This is the pressure tube of the hydraulic cylinder that raises a reach truck's forks.

Heights in mm from the tube's lower end:
- The base closes the lower end. It is Ø70, with a Ø59.8 spigot 5 long, and is welded on.
- The piston, Ø60 nominal and 60 long with lip seals, travels 930 from the spigot.
- A collar is welded on near the top. Its lower edge is at 1,005, and its socket is Ø69.2 and 22 deep.
- The gland in the collar has a pilot of Ø60.05, from 1,014 to 1,025, which must be centred on the bore.
- A Ø71 saddle steadies the tube from 910 to 960. The tube is lowered through it.

Pressure: 12 MPa in work, 16 MPa at the relief valve. The seals must survive assembly and every stroke. 200 a year.

Honed cylinder tube in S355 arrives with the bore that the seals need, so I only saw it to 1,027 mm and finish its ends. Bore 60 and outside 70 pass the saddle with 1 mm. At 16 MPa the 5 mm wall sees 16 × 30 / 5 = 96 MPa.

The lower end has a 2 mm outer bevel for the base's weld. At the top the outside is cut to Ø69.16 over 23 mm, which removes the tube's uneven skin and fits the collar's socket. The mouth is opened to Ø60.1 for 15 mm and takes the gland's pilot with 0.05 of play. Seat and mouth are ground in one holding, true to the bore, so that the collar's thread doesn't pull the gland aside.

A tapered lead-in at the mouth presses the piston's seal together as it enters. Further in, at 1,012, the mouth narrows to the bore by 0.05 mm all round. A square step there could nick the seal's lips, so the mouth ends in a taper of 15° too, 0.2 mm long and running down into the bore, with its edges polished round. The piston stops at 995, which is 10 mm short of the collar's weld, so it never runs where the weld may draw the bore in.

CAD program (build123d, mm):

```python
"""Lift barrel."""

from build123d import *

RAM_STROKE = 930
LARGE = (60, 45, 60)
BARREL_T = 5
BASE_L = 45
SPIGOT_L = 5
SOCKET_L = 22
UP, DOWN, RIGHT, LEFT, BACK, AHEAD = (Vector(v) for v in [(0, 0, 1), (0, 0, -1), (1, 0, 0), (-1, 0, 0), (0, 1, 0), (0, -1, 0)])


def aim(at, way, x_way=None):
    """A place whose z points that way."""
    return Plane(origin=tuple(at), z_dir=tuple(way), x_dir=x_way and tuple(x_way)).location


def outline(points, plane=Plane.XY):
    """A face through (x, y) or (x, y, corner radius); [(x, y)] between two corners is the middle of an arc."""
    edges = []
    for k, p in enumerate(points):
        if not isinstance(p, list):
            q, r = points[(k + 1) % len(points)], points[(k + 2) % len(points)]
            edges.append(Edge.make_three_point_arc(p[:2], q[0], r[:2]) if isinstance(q, list) else Edge.make_line(p[:2], q[:2]))
    face = Face(Wire(edges))
    for x, y, radius in (p for p in points if len(p) == 3):
        face = face.fillet_2d(radius, [face.vertices().sort_by_distance((x, y, 0))[0]])
    return plane * (face if face.normal_at().Z > 0 else -face)


def turn(profile, at=(0, 0, 0), way=UP, mode=Mode.ADD):
    """Revolves (radius, height) corners."""
    add(aim(at, way) * Solid.revolve(outline(profile, Plane.XZ), 360, Axis.Z), mode=mode)


def gland_z(size, stroke): return BASE_L + SPIGOT_L + size[2] + stroke


def collar_z(size, stroke): return gland_z(size, stroke) + COLLAR_UP


COLLAR_UP = 10
LEAD_L, LEAD_IN = 3, 0.8                      # 15 degrees, wherever a seal has to pass
SEAT_CUT, SEAT_L = 0.4, SOCKET_L + 1          # what cleans up the tube's uneven wall
MOUTH_CUT, MOUTH_L = 0.05, 15


def mouth_r(size): return size[0] / 2 + MOUTH_CUT


def barrel_length(size, stroke): return collar_z(size, stroke) + SOCKET_L - BASE_L


def socket_r(size): return size[0] / 2 + BARREL_T - SEAT_CUT


def seat_r(size): return socket_r(size) - 0.02


def barrel_blank(size, stroke):
    b, r, length = size[0] / 2, size[0] / 2 + BARREL_T, barrel_length(size, stroke)
    with BuildPart() as part:
        turn([(b, 0), (r - 2, 0), (r, 2), (r, length - 1), (r - 1, length), (b + LEAD_IN, length), (b, length - LEAD_L)])
    return part.part


blank = barrel_blank(LARGE, RAM_STROKE)
size = LARGE
stroke = RAM_STROKE

length = barrel_length(size, stroke)
with BuildPart() as part:
    add(blank)
    turn([(seat_r(size), length - SEAT_L), (size[0], length - SEAT_L), (size[0], length), (seat_r(size), length)], mode=Mode.SUBTRACT)
    mouth, end = mouth_r(size), length - MOUTH_L
    # the mouth's cone meets the bore 0.2 further down, so that no step nicks the seal; its edges are polished round
    turn([(0, end - LEAD_L), (mouth - LEAD_IN, end - LEAD_L), (mouth, end), (mouth, length), (0, length)], mode=Mode.SUBTRACT)

result = part.part
```
